On each end of an exercise bike's hand shaft, a bracket holds the crank bar. Please design it; we need 40,000 a year, two per bike.

Datum is the shaft's shoulder, 20 mm across, measured outward. From there a 14 mm square runs out 28 mm, with an M8 thread in its end. The bar is flat, 30 mm wide and 6 mm thick. Its underside lies at 29 mm, and a hand knob with a 16 mm washer clamps it by that thread. With the knob loose, the bar must slide lengthwise to change the radius; with it tight, there must be no rattle.

The hand gives 200 N at up to 179 mm radius, in both directions. The meter's housing surrounds the first 3 mm with a 32 mm hole. Indoor use, sweaty hands.

The bracket passes 200 x 0.179 = 36 N m from bar to shaft, and any play would be felt at every reversal. All its main outlines run along the shaft, so it can be pressed and sintered from steel powder, then drilled, tapped and zinc plated.

The neck is 28 mm across, which leaves 2 mm all round in the housing's hole. Its square hole is 14.1 mm. Two M6 set screws at right angles, 11 mm out and so clear of the housing, push the shaft's square into one corner and take up that 0.1 mm.

The outer end is a channel 42 mm long, with lips that lean 15°. They are 30 mm apart at 29 mm out, half a millimetre above the floor. The knob therefore wedges the bar between the lips before it can touch the floor, and the lips carry the torque, not the knob.

The model, in OpenSCAD:

```openscad
// Crank bracket. Two set screws press the shaft's square into one corner of the hole.

$fn = 96;

SQUARE = 14;
BRACKET_H = 29;
BAR_W = 30;
BRACKET_D = 28;
BRACKET_NECK = 23;
BRACKET_PLATE = [42, 38.4, 3];  // width, depth, corner
BRACKET_LIPS = 34;
BRACKET_SQUARE = SQUARE + 0.1;
LIP_LEAN = 15;
LIP_FLOOR = 0.5;
BRACKET_SCREW_Z = 11;
BRACKET_TAP = 6;

eps = 0.01;

module plate() {
    width = BRACKET_PLATE[0];
    depth = BRACKET_PLATE[1];
    corner = BRACKET_PLATE[2];
    translate([0, 0, BRACKET_NECK])
        linear_extrude(BRACKET_LIPS - BRACKET_NECK)
            offset(r = corner)
                square([width - 2 * corner, depth - 2 * corner], center = true);
}

// the bar wedges between the lips
module bar() {
    way = BAR_W + 2 * (BRACKET_LIPS - BRACKET_H) * tan(LIP_LEAN);
    floor_w = BAR_W - 2 * LIP_FLOOR * tan(LIP_LEAN);
    rotate([90, 0, 90])
        linear_extrude(2 * BRACKET_PLATE[0], center = true)
            polygon([
                [-floor_w / 2, BRACKET_H - LIP_FLOOR],
                [floor_w / 2, BRACKET_H - LIP_FLOOR],
                [way / 2, BRACKET_LIPS],
                [way / 2, BRACKET_LIPS + eps],
                [-way / 2, BRACKET_LIPS + eps],
                [-way / 2, BRACKET_LIPS]
            ]);
}

module bracket_blank() {
    difference() {
        union() {
            cylinder(d = BRACKET_D, h = BRACKET_NECK + eps);
            plate();
        }
        bar();
        cube([BRACKET_SQUARE, BRACKET_SQUARE, 3 * BRACKET_H], center = true);
    }
}

difference() {
    bracket_blank();
    // set screws, towards +x and -y
    for (side = [[0, 90, 0], [90, 0, 0]])
        translate([0, 0, BRACKET_SCREW_Z])
            rotate(side)
                cylinder(d = BRACKET_TAP, h = BRACKET_D);
}
```
